A driverless truck carries its navigation sensor on a head held up by two posts. This is the left one, seen from the front. Heights are from the floor.
- It fastens to the inner face of a 4.8 mm steel side plate, through four 11 mm holes at 400, 600, 800 and 1,000 high, 68 mm ahead of the plate's rear edge. The plate is welded to a cross wall 83 mm ahead of these holes, and is free behind it.
- A 9.5 mm cap on its top meets the head's underside at 1,585.
- The head weighs about 16 kg over both posts. A person may lean on it with 200 N at 1,720 high, from any side; it may then move 1 mm at most.
- Two cables, 7 and 5 mm thick, come down from the head out of sight and leave toward the front at 822.
- A lifting plate passes inboard, 14 mm behind the side plate's rear edge: stay within 57 mm of the side plate and ahead of its rear edge.
- 200 a year.

Stiffness and hidden cables both ask for a tube. Stock box of 50.8 × 76.2 × 3 mm in S235 fits the 57 mm with 6 mm to spare. Pushed sideways, its weaker way, each post takes 100 N at 720 mm above the top bolt. That bends the tube by 0.2 mm at a stress of 6 MPa.

It is sawn to 1,210 mm, from 365 mm up to the cap. Four bolts over 600 mm hold it upright against the side plate.

The side plate gives more than the tube. The push turns each post about the middle of its bolts with 100 N × 1,020 mm, or 102 N·m. A strip of the plate 600 mm high, bending over the 83 mm to the cross wall, then lets the head go some 0.6 mm, and the tube's bend between the bolts adds up to 0.2 mm. With the 0.2 mm above them that makes about 1 mm, all that is allowed. The sum leaves out the cross wall's own give, and the help of the head, which ties the posts together. So the limit isn't yet shown to be kept: before more are built, push the first truck's head sideways with 200 N at 1,720 mm, and measure against a stiff bar clamped upright to the cross wall, as the truck also rocks on its tyres. If it moves over 1 mm, the side plate needs a rib to the cross wall near the top bolt.

Bolts through a 3 mm wall would crush it. So the outer wall has 11 mm holes and the inner wall 16.5 mm ones, which let in a sleeve that bears on the outer wall and takes the clamping. The M10 × 70 bolts end 65 mm from the side plate, past the 57 mm. They still clear the lifting plate, which runs 14 mm behind the side plate's rear edge, while their nuts end 59 mm ahead of that edge. The bolt line lies 18 mm behind the post's front face, not in the middle, and leaves some 47 mm of clear depth behind the sleeves for the cables. They leave through a 25 mm hole in the front wall at 822 mm.

The model, in OpenSCAD:

```openscad
// Left post. z is the height from the floor; x and y start at the tube's middle, x toward the truck's middle and y toward its rear.
//
// POST_FRONT and the 408 in POST_BOLTS count from a line 476 mm ahead of the side plate's rear edge.

$fn = 96;
eps = 0.1;

WALL = 9.53;
CLEAR_10 = 11;
POST_W = 50.8;
POST_D = 76.2;
POST_WALL = 3;
POST_R = 6;
POST_FRONT = 390;
POST_Y = POST_FRONT + POST_D / 2;
POST_FOOT = 365;
POST_BOLTS = [for (z = [400:200:1000]) [408, z]];
HEAD_Z = 1585;
CHANNEL_Z = 822;
POST_OUTLET = 25;

module oblong(width, depth, radius) {
    offset(r = radius)
        square([width - 2 * radius, depth - 2 * radius], center = true);
}

module tube() {
    height = HEAD_Z - WALL - POST_FOOT;

    translate([0, 0, POST_FOOT])
        difference() {
            linear_extrude(height)
                oblong(POST_W, POST_D, POST_R);
            translate([0, 0, -eps])
                linear_extrude(height + 2 * eps)
                    oblong(POST_W - 2 * POST_WALL, POST_D - 2 * POST_WALL, POST_R - POST_WALL);
        }
}

difference() {
    tube();

    for (p = POST_BOLTS)
        translate([0, p[0] - POST_Y, p[1]])
            rotate([0, 90, 0]) {
                cylinder(d = CLEAR_10, h = 2 * POST_W, center = true);
                cylinder(d = 16.5, h = POST_W);  // for the sleeves
            }

    // cable outlet
    translate([0, 0, CHANNEL_Z])
        rotate([90, 0, 0])
            cylinder(d = POST_OUTLET, h = POST_D);
}
```
